- Bearing for the pivot rod of a safety latch on a glass lifter.
- Housing: an 18 mm reamed hole in a steel cheek 9.5 mm thick, painted except for the hole.
- Rod: 13.9 mm, hardened and ground, swinging 26° by hand a few dozen times a day.
- Next to the cheek's outer face moves a steel latch plate, 2.7 mm away. It must not scrape the paint.
- Load: up to 6 kN on one bearing, standing still.
- Rain, dust and little care.
- 600 pieces a year.

High load and hardly any motion call for a plain bearing, and phosphor bronze on a hardened rod tolerates dirt and neglect. Over 9 mm of length the pressure is 6,000 / (14 × 9) = 48 MPa, acceptable for a joint that is loaded only at rest.

The outside is 18.06 mm, a press fit in the 18 mm hole. Pressing closes the 14 mm bore by about as much, which still leaves 0.04 mm round the rod. The 9 mm length keeps the inner end just inside the cheek.

A flange of 24 mm, 1.25 mm thick, stands between the cheek and the latch plate, so the plate rubs on bronze and not on paint, with about 1.5 mm still free. Seat and bore are turned in one set-up to stay concentric. Small chamfers ease pressing in and fitting the rod.

CAD program (build123d, mm):

```python
"""Latch bush."""

from build123d import *

PRESS = 0.06  # a bush closes by about as much, which the play of its shaft allows for
ROD_D = 14
LATCH_BUSH = dict(bore=ROD_D, seat=18, length=9, flange_d=24, flange=1.25)
SUB, MIN_Z = Mode.SUBTRACT, (Align.CENTER, Align.CENTER, Align.MIN)


def drum(d, z0, z1, mode=Mode.ADD):
    """A cylinder along z at the current locations."""
    with Locations((0, 0, z0)):
        Cylinder(d / 2, z1 - z0, align=MIN_Z, mode=mode)


def rims(builder, *circles):
    """The round edges about z with these diameters and heights."""
    edges = builder.edges().filter_by(GeomType.CIRCLE)
    return [e for e in edges for d, z in circles if abs(2 * e.radius - d) < 1e-3 and (e.arc_center - Vector(0, 0, z)).length < 1e-3]


def flanged_bush(bore, seat, length, flange_d, flange):
    with BuildPart() as bush:
        drum(seat + PRESS, -length, 0)
        drum(flange_d, 0, flange)
        drum(bore, -length, flange, SUB)
        chamfer(rims(bush, (seat + PRESS, -length), (bore, -length), (bore, flange)), 0.5)
    return bush.part


result = flanged_bush(**LATCH_BUSH)
```
